This deck closes a drone's body from above, carries its radar and lets warm air out without letting rain in. Datum in mm: centreline, nose toward -y, z 0 at the arm axes.
- Body outline at the seam, z 128: (±34,-131), (±62,-100), (±65,-60), (±65,100), (±40,120), corners R9. A lip stands 3 inside it, 4.5 high, with foam 2 thick to be squeezed to 1.4.
- Screws, 2.9 tapping: (±55,-72), (±56,-8), (±56,56), (±46,102).
- Radar, 0.34 kg: M3 at (±36,-100), (±36,-38); lead grommet for a ⌀10 hole at (0,-72).
- Gutters below: x 32.5 to 53 each side, y 27 to 79, rim z 122, floor z 111.6.
- Button ⌀12 at (0,57), beacon ⌀12 at (0,21), cameras ⌀9 at (±27,96), ranger 24×10 at (0,96).
- Sun, rain, -20 to 50 °C. 50 a year.

The cover is a shallow tray, 12 mm high, printed in PA12 powder because skirts, bosses and grilles then cost no tooling. The deck is 2 mm thick and the sides 1.6 mm, which leaves the 1.4 mm gap that squeezes the foam against the lip.

Rain is handled at the vents. Each is a 9 × 44 mm opening whose skirt reaches down to z 118. That is 4 mm below the gutter's rim, so drops fall into the gutter, and 6.4 mm above its floor, so air still gets out. Bars 1.2 mm wide cross the opening.

The radar screws into brass inserts in 9 mm bosses, since threads in nylon would wear with repeated removal. The deck screws sit in 6.2 mm pockets with their heads below the surface. These pockets fill with rain, and they lie inside the foam, so under a dry head water would creep past each 2.9 mm screw in its 3.2 mm hole and into the body. Each head is therefore bedded in neutral-cure silicone, which is renewed whenever the deck comes off. Ribs and pads 0.8 mm high mark the top, and its outer edge is rounded to 6 mm.

The part in build123d (millimetres):

```python
"""Top cover."""

from build123d import *

WALL, PLAY = 1.6, 0.4                         # play: of what goes into a printed hole
PLAN = [(34, -131), (62, -100), (65, -60), (65, 100), (40, 120)]     # half outline, nose to tail
PLAN_R = 9
SEAM_Z = 128
DECK_Z = 140
DECK_WALL = 2
PAIR_X = 27
DECK_SENSOR_Y = 96
DECK_BEACON_Y = 21
VENT_X, VENT_Y, VENT_SIZE = 44, 53, (9, 44)
SKIRT_Z = 118
DECK_RIBS_X, DECK_RIB_Y, DECK_RIDGE = (10, 16, 22, 28), (-20, 76), (100, 81)
PORT_AT, PORT_SIZE, BUTTON_Y, BUTTON_D = (14, -116), (22, 9), 57, 12
DECK_SCREWS = [(s * x, y) for x, y in ((55, -72), (56, -8), (56, 56), (46, 102)) for s in (1, -1)]
DECK_SCREW_Z = 131.5                          # under the heads, which are bedded in neutral-cure silicone against rain
RADAR_Y = -72
RADAR_FEET = [(s * 36, y) for y in (-28, 34) for s in (1, -1)]
CABLE_HOLE = 10
X = Vector(1, 0, 0)
Z = Vector(0, 0, 1)
CUT = Mode.SUBTRACT


def point(place, x=0, y=0, z=0):
    return (place * Pos(x, y, z)).position


def heading(place, way=Z):
    return point(place, *way) - place.position


def rod(at, way, d, length):
    return Solid.make_cylinder(d / 2, length, Plane(Vector(at), z_dir=Vector(way)))


def boss(at, way, d, length, mode=Mode.ADD):
    add(rod(at, way, d, length), mode=mode)


def drill(at, way, d, depth):
    boss(at, way, d, depth, CUT)


def both(size):
    return -size / 2, size / 2


def rounded(x, y, r, z=0):
    with BuildSketch(Plane.XY.offset(z)) as s:
        with Locations((sum(x) / 2, sum(y) / 2)):
            RectangleRounded(x[1] - x[0], y[1] - y[0], r)
    return s.sketch


SIDES = (1, -1)


def on_wall(at, out, along):
    """A sensor's seat on the inside of a wall."""
    return Location(Plane(Vector(at), x_dir=along, z_dir=out))


DECK_CAMERAS = [on_wall((s * PAIR_X, DECK_SENSOR_Y, DECK_Z - DECK_WALL), Z, X) for s in SIDES]
DECK_RANGER, DECK_BEACON = (on_wall((0, y, DECK_Z - DECK_WALL), Z, X) for y in (DECK_SENSOR_Y, DECK_BEACON_Y))


def plan(z, inset=0, taper=(1, 1)):
    half = [(x * taper[0], y * taper[1]) for x, y in PLAN]
    with BuildSketch(Plane.XY.offset(z)) as s:
        Polygon(*half, *[(-x, y) for x, y in half[::-1]], align=None)
        fillet(s.vertices(), PLAN_R)
        if inset:
            offset(amount=-inset)
    return s.sketch


def sensor_ports(cameras=(), rangers=(), beacons=()):
    add([rod(point(place), heading(place), d, 4) for places, d in ((cameras, 9 + PLAY), (beacons, 12 + PLAY)) for place in places], mode=CUT)
    extrude([place * rounded(both(24 + PLAY), both(10 + PLAY), 5).face() for place in rangers], 4, mode=CUT)


with BuildPart() as room:
    extrude(plan(SEAM_Z, WALL), DECK_Z - DECK_WALL - SEAM_Z)
    fillet(room.faces().sort_by(Axis.Z)[-1].edges(), 4.5)
with BuildPart() as p:
    extrude(plan(SEAM_Z), DECK_Z - SEAM_Z)
    fillet(p.faces().sort_by(Axis.Z)[-1].edges(), 6)
    add(room.part, mode=CUT)
    add([rod((x, y, SEAM_Z), Z, 9, DECK_Z - SEAM_Z - 1.5) for x, y in DECK_SCREWS] + [rod((x, RADAR_Y + y, DECK_Z - 1), -Z, 9, 7) for x, y in RADAR_FEET])
    add([rod((x, y, DECK_SCREW_Z), Z, 6.2, 10) for x, y in DECK_SCREWS] + [rod((x, RADAR_Y + y, DECK_Z), -Z, 4, 6.4) for x, y in RADAR_FEET] + [rod((0, RADAR_Y, DECK_Z), -Z, CABLE_HOLE, 3)], mode=CUT)
    add([rod((x, y, SEAM_Z), Z, 3.2, 5) for x, y in DECK_SCREWS], mode=CUT)
    with BuildSketch(Plane.XY.offset(DECK_Z)):                   # ribs and raised pads
        with Locations(*[(s * x, sum(DECK_RIB_Y) / 2) for x in DECK_RIBS_X for s in SIDES]):
            SlotOverall(DECK_RIB_Y[1] - DECK_RIB_Y[0], 2.4, rotation=90)
        with Locations((VENT_X, 2), (-VENT_X, 2)):
            SlotOverall(36, 11, rotation=90)
        with Locations((0, DECK_SENSOR_Y)):
            SlotOverall(74, 20)
        with Locations((0, DECK_RIDGE[1])):
            SlotOverall(DECK_RIDGE[0], 2.4)
        with Locations((0, DECK_BEACON_Y)):
            Circle(7.5)
    extrude(amount=0.8)
    with BuildSketch(Plane.XY.offset(DECK_Z)):                   # two blind recesses ahead of the radar, for looks only
        with Locations(*[(s * PORT_AT[0], PORT_AT[1]) for s in SIDES]):
            RectangleRounded(*PORT_SIZE, 2)
    extrude(amount=-0.8, mode=CUT)
    drill((0, BUTTON_Y, DECK_Z), -Z, BUTTON_D + PLAY, DECK_WALL)
    with BuildSketch(Plane.XY.offset(SKIRT_Z)):                  # each vent's skirt reaches down into its gutter
        with Locations((VENT_X, VENT_Y), (-VENT_X, VENT_Y)):
            RectangleRounded(VENT_SIZE[0] + 2, VENT_SIZE[1] + 2, 4)
    extrude(amount=DECK_Z - 1 - SKIRT_Z)
    with BuildSketch(Plane.XY.offset(DECK_Z)):
        with Locations((VENT_X, VENT_Y), (-VENT_X, VENT_Y)):
            RectangleRounded(*VENT_SIZE, 3)
    extrude(amount=SKIRT_Z - DECK_Z, mode=CUT)
    with BuildSketch(Plane.XY.offset(DECK_Z - 3.2)):             # grilles
        with Locations((VENT_X, VENT_Y), (-VENT_X, VENT_Y)):
            with GridLocations(0, 5.5, 1, 7):
                Rectangle(VENT_SIZE[0] + 1, 1.2)
    extrude(amount=1.6)
    sensor_ports(DECK_CAMERAS, [DECK_RANGER], [DECK_BEACON])

result = p.part
```
